- Separates one side of a motor coil from the iron, and from the coil of another phase beside it. The link voltage is 320 V.
- Datum: motor axis, tooth along +X, middle of the iron's length.
- Iron: tooth flank at y = 2.4 mm, from the shoe at x = 12.8 to the yoke at x = 20.3; inner corners have a 0.4 mm radius; length 45 mm.
- The next tooth's half of the slot begins at the 20° line.
- The coil is wound on the tooth with the liner already in place, so its slot side must open for the wire and close afterwards.
- Outside the iron, neighbouring coil heads come within about 1 mm of each other.
- Class F, 155 °C, with resin dipping.
- Thickness is taken from the copper's room. Yearly need: 27,000.

The wire needs an open slot and the finished coil a closed one, so the liner is a folded sleeve with two flaps. It is PPSU film, 0.2 mm thick, cut flat and creased over a hot form. Film this thin takes little room from the copper, and creases let the flaps swing.

From the shoe the film follows the tooth flank and the yoke, with 0.4 mm folds that match the iron's corners. One flap then runs along the 20° line from the shoe and the other from the yoke. They overlap by 2.8 mm, so no straight gap is left. With the neighbour's own liner, at least two sheets lie between phases.

The sleeve is 49 mm long and stands 2 mm past the iron at each end, which lengthens the path from copper to iron. Ears on the outer flap reach another 1.8 mm and part the coil heads.

The model, in build123d:

```python
"""Slot liner. A closed sleeve round one side of a coil: a sheet lies between the copper and the iron, and two between phases."""

from math import cos, radians, tan
from build123d import *

TEETH = 9
TOOTH_PITCH = 360 / TEETH
STACK_L = 45
TOOTH_W = 4.8
SHOE_X = 12.8
YOKE_X = 20.3
SLOT_R = 0.4
LINER_T, LINER_LAP, FLAP_PLAY, FLAP_EAR = 0.2, 2, 0.05, (6.6, 1.8)
FLAP_ENDS = (16, 13.3)  # where along the tooth the inner and the outer flap end; they overlap by 2.8


def folded_strip(points, radius, t):
    """The edge of a strip that lies to the left of a line of corners; radius is that of the outside of each fold."""
    near = [Vector(p) for p in points]
    lefts = [Vector(0, 0, 1).cross(b - a).normalized() for a, b in zip(near, near[1:])]
    far = [p + (u + v) * t / (1 + u.dot(v)) for p, u, v in zip(near, [lefts[0], *lefts], [*lefts, lefts[-1]])]
    radii = [radius if u.cross(v).Z > 0 else radius - t for u, v in zip(lefts, lefts[1:])]
    with BuildSketch() as strip:
        with BuildLine():
            FilletPolyline(*near, radius=radii)
            FilletPolyline(*far, radius=[2 * radius - t - r for r in radii])
            Line(near[0], far[0])
            Line(near[-1], far[-1])
        make_face()
    return strip.sketch


def liner_corners():
    """From the end of the inner flap round shoe, tooth and yoke to the end of the outer flap."""
    half, inner, outer = radians(TOOTH_PITCH / 2), 1.5 * FLAP_PLAY + LINER_T, FLAP_PLAY

    def flap(x, off):
        return x, x * tan(half) - off / cos(half)

    return [flap(FLAP_ENDS[0], inner), flap(SHOE_X, inner), (SHOE_X, TOOTH_W / 2), (YOKE_X, TOOTH_W / 2), flap(YOKE_X, outer), flap(FLAP_ENDS[1], outer)]


with BuildPart() as liner:
    extrude(folded_strip(liner_corners(), SLOT_R, LINER_T), STACK_L / 2 + LINER_LAP, both=True)
    # The outer flap runs on between the coil heads
    with Locations(Location(liner_corners()[-1], TOOTH_PITCH / 2)):
        Box(FLAP_EAR[0], LINER_T, STACK_L + 2 * (LINER_LAP + FLAP_EAR[1]), align=(Align.MIN, Align.MAX, Align.CENTER))

result = liner.part
```
